We need a soft grip for the palm side of a prosthetic finger, between knuckle and middle joint. It is carried by a metal bar, 4.2 mm thick, that moves with the finger.

Take the bar's rear pin as the origin, x toward the front pin, y toward the back. The bar's palm-side edge lies at y = -3.4 near x = 8 and rises evenly to -2.1 at x = 23. Its upper edge stays between y = 0.2 and 1.7. From the back, a metal hook 4 mm wide comes down close to the bar.

Your part may reach from x = 4 to 23, between finger cheeks 12.1 mm apart that must not rub on it. When the finger is folded right in, the middle joint's ears come back to x = 23 near y = -3.7. When it is open, the knuckle's ears, 4.6 mm in radius, stand over the bar's rear part, round x = 6.6, y = 6.5. In a hook grip it is pressed with up to 75 N. It meets skin grease and sweat. 1,200 a year.

Nitrile rubber stands skin grease and grips well. It is moulded between two halves that form the flanks, with a blade that draws out toward the back and leaves the groove for the bar.

The pad is 10.6 mm wide, so it clears each cheek by 0.75 mm. It runs from x = 4.4 to 23; its front leans back toward the palm, and clears the middle joint's ears by 0.4 mm. Below the bar lie 1.5 mm of rubber at the rear and 3.1 mm at the front. A handle squeezes it against the bar's edge, which is 4.2 mm wide. A round handle touches about 10 mm of the length, so 75 N over 42 mm² is 1.8 MPa. Nitrile of 60 Shore A bears that, and gives by about 0.8 mm in the middle of the pad. The two palm-side edges are rounded by 3.2 mm, so a handle does not catch on them.

The groove follows the bar with 0.05 mm all round for glue, and about 3 mm of rubber stands on each side. From the pin line upward it widens to 5 mm, which leaves 0.5 mm on either side of the hook. The groove stays open toward the back, so the pad pushes onto the bar from the palm side.

The model, in FreeCAD:

```python
"""Link pad. The link is the bar that carries it.

The origin is the bar's rear pin, midway across the bar. The brief's x runs along z here and its y along x; y runs across the finger.
"""

import math
import FreeCAD as App
import Part
from FreeCAD import Vector

OPEN_ANGLE = 25  # an open finger leans this far toward the palm
INNER_LENGTH = 34
LINK_BASE = (-6.9, -6.1)  # the bar's rear pin, from the knuckle's axis
LINK_TOP = (-6.1, 4.3)  # the bar's front pin, from the middle joint's axis
LINK_T, LINK_EYE_R = 4.2, 2.8
PAD_HALF = 5.3
GLUE = 0.05


def sin(a):
    return math.sin(math.radians(a))


def cos(a):
    return math.cos(math.radians(a))


def turned(p, angle):
    """A side-view point after the finger has closed by this angle."""
    return (p[0] * cos(angle) + p[1] * sin(angle), p[1] * cos(angle) - p[0] * sin(angle))


LINK_LENGTH = math.dist(LINK_BASE, turned((INNER_LENGTH + LINK_TOP[0], LINK_TOP[1]), OPEN_ANGLE))


def belt(*wheels):
    """The face inside a belt that runs anticlockwise round wheels (x, y, radius); it passes inside those of negative radius."""
    runs = []
    for (x0, y0, r0), (x1, y1, r1) in zip(wheels, wheels[1:] + wheels[:1]):
        way = math.atan2(y1 - y0, x1 - x0) - math.asin((r1 - r0) / math.hypot(x1 - x0, y1 - y0))
        out = Vector(math.sin(way), -math.cos(way), 0)
        runs.append((Vector(x0, y0, 0) + out * r0, Vector(x1, y1, 0) + out * r1, way))
    edges = []
    for (start, end, way), (onward, _, next_way), (x, y, r) in zip(runs, runs[1:] + runs[:1], wheels[1:] + wheels[:1]):
        edges.append(Part.LineSegment(start, end).toShape())
        if r:
            turn = (next_way - way) % (2 * math.pi)
            if r < 0:
                turn -= 2 * math.pi  # clockwise
            halfway = way + turn / 2
            middle = Vector(x, y, 0) + Vector(math.sin(halfway), -math.cos(halfway), 0) * r
            edges.append(Part.Arc(end, middle, onward).toShape())
    return Part.Face(Part.Wire(edges))


def outline(*corners):
    """The face inside an anticlockwise polygon of corners (x, y) or (x, y, radius)."""
    wheels = []
    for a, b, c in zip(corners[-1:] + corners[:-1], corners, corners[1:] + corners[:1]):
        here, radius = Vector(b[0], b[1], 0), b[2] if len(b) > 2 else 0
        back = (Vector(a[0], a[1], 0) - here).normalize()
        on = (Vector(c[0], c[1], 0) - here).normalize()
        centre = here + (back + on) * (radius / on.cross(back).Length)
        wheels.append((centre.x, centre.y, math.copysign(radius, on.cross(back).z)))
    return belt(*wheels)


def prism(face, start, end):
    """A side-view face drawn out across the finger, from y = start to y = end."""
    solid = face.translated(Vector(0, 0, start)).extrude(Vector(0, 0, end - start))
    # x to z, y to x, z to y
    return solid.rotated(Vector(0, 0, 0), Vector(1, 1, 1), -120)


def link_outline(grown=0.0):
    """The bar's side view, grown all round."""
    return belt((0, 0, LINK_EYE_R + grown), (8, 4.6, 8 + grown), (LINK_LENGTH - 5.2, -5.5, grown - 3.9), (LINK_LENGTH, 0, LINK_EYE_R + grown),
                (LINK_LENGTH - 3.6, 3.7, grown - 2), (6.5, 6.65, grown - 6.4))


def pad_groove():
    """Room for the link in its pad, open toward the back, where it widens to pass the finger's hook."""
    above = lambda x: outline((0, x), (LINK_LENGTH, x), (LINK_LENGTH, 20), (0, 20))
    half = LINK_T / 2 + GLUE
    wide = LINK_T / 2 + 0.4
    link = prism(link_outline(GLUE), -half, half)
    return link.fuse(prism(above(-1), -half, half)).removeSplitter().fuse(prism(above(-0.1), -wide, wide)).removeSplitter()


profile = outline((4.4, -4.6, 1), (12, -5.9, 20), (22.5, -5.4, 2.5), (23, 4.6, 1.5), (13.5, 5.4, 2), (10.5, 0.2, 3), (4.4, -0.4, 1))
end_view = outline((-5.9, -PAD_HALF, 3.2), (8, -PAD_HALF), (8, PAD_HALF), (-5.9, PAD_HALF, 3.2))
pad = prism(profile, -PAD_HALF - 1, PAD_HALF + 1)
pad = pad.common(end_view.extrude(Vector(0, 0, 30)))
pad = pad.cut(pad_groove()).removeSplitter()

result = pad
Part.show(result)
```
